Beneath a robot's water tank a small support roller, 8.8 mm wide with a 2.15 mm bore, rolls on wet floors and carries about 6 N. Its axle lies in two plastic rails with 1.95 mm holes, whose outer faces are 14.3 mm apart and inner faces 9.7 mm apart; it goes in from one side, must not work loose, and may stand out by 1 mm at most on either side. Yearly quantity: 100,000.

The axle is always wet, so it is stainless steel 304, which needs no plating that the roller could wear off. Cold heading forms shank and head in one blow with hardly any waste, which suits a small pin at this quantity.

The shank is 2 mm, knurled for 2.2 mm under the head. It presses into the 1.95 mm holes and leaves the roller 0.15 mm to turn. With 6 N at mid-span and some 12 mm between the rails' middles, bending gives 18 N mm / 0.785 mm³ = 23 N/mm², far below yield.

It is 14.4 mm long, so it fills both rails and ends flush. A head 3.4 mm across and 0.6 mm high stops it at the right depth and stays within the 1 mm allowed. The tip is tapered to find the second hole.

The part in FreeCAD (millimetres):

```python
"""Tank pin."""

import FreeCAD as App
import Part
from FreeCAD import Vector

PINS = {"tank": (2, 14.4, (3.4, 0.6))}  # diameter, length, and head


def turned(*profile):
    """The profile (r, z) revolved about z."""
    points = [Vector(r, 0, z) for r, z in profile]
    section = Part.Face(Part.makePolygon(points + points[:1]))
    return section.revolve(Vector(0, 0, 0), Vector(0, 0, 1), 360)


def pin_profile(name):
    """A headed axle, from its tip at z = 0.."""
    d, length, (head_d, head_h) = PINS[name]
    return [
        (0, 0),
        (0.4 * d, 0),
        (d / 2, 0.1 * d),
        (d / 2, length),
        (head_d / 2, length),
        (head_d / 2, length + head_h - 0.2),
        (head_d / 2 - 0.2, length + head_h),
        (0, length + head_h),
    ]


pin = turned(*pin_profile("tank"))

result = pin
Part.show(result)
```
